A planet gear in a small reducer turns on this pin through a needle bearing for a 4 mm shaft, whose needles run directly on it and may have 0.012 mm of play at most. Two cheeks of a steel carrier hold it: measured from the floor of the blind hole, which a 2.5 mm vent pierces to let air and grease out, the front cheek ends at z = 3.8, the rear cheek runs from z = 14 to 17, and both are reamed to 3.985 H7, except for the last 0.5 mm at the floor, which is left at 3.8 mm. The load is 296 N at peak, centred at z = 8.9, nothing may stand out behind the rear cheek, and 5,400 pins are needed each year.

The pin is a bearing race first and an axle second, so I use 100Cr6, turned and parted in one chucking, hardened through to 61 HRC and ground centreless.

One plain diameter, 4.01 mm, does both jobs. Ground in two grades, 0.004 mm over and under, it leaves the needles 0.012 mm of play at most. It is 0.025 mm over the nominal hole, so it is held by its press fit in both cheeks without a step or a groove. Bending is mild: even as a simply supported beam over the 10.2 mm gap, 296 × 10.2 / 4 = 755 N mm gives about 120 MPa.

It is 17 mm long, so it ends flush when it stands on the floor. The nose tapers from 3.4 mm over 0.8 mm. That leads it through the washers and into the second cheek, and keeps it clear of the unreamed 3.8 mm at the bottom.

CAD program (FreeCAD, mm):

```python
"""Planet pin."""

import FreeCAD as App
import Part
from FreeCAD import Vector

BREAK = 0.2  # broken edge
NEEDLE_BORE = 4
PIN_D = NEEDLE_BORE + 0.01  # ground in two grades, 0.004 over and under, that leave the needles 0.012 of play at most
PIN_L = 17  # flush with the rear cheek when it stands on the floor of its hole
PIN_NOSE_D, PIN_NOSE_L = 3.4, 0.8

nose = Part.makeCone(PIN_NOSE_D / 2, PIN_D / 2, PIN_NOSE_L)
body = Part.makeCylinder(PIN_D / 2, PIN_L - BREAK - PIN_NOSE_L, Vector(0, 0, PIN_NOSE_L))
end = Part.makeCone(PIN_D / 2, PIN_D / 2 - BREAK, BREAK, Vector(0, 0, PIN_L - BREAK))
pin = body.multiFuse([nose, end]).removeSplitter()

result = pin
Part.show(result)
```
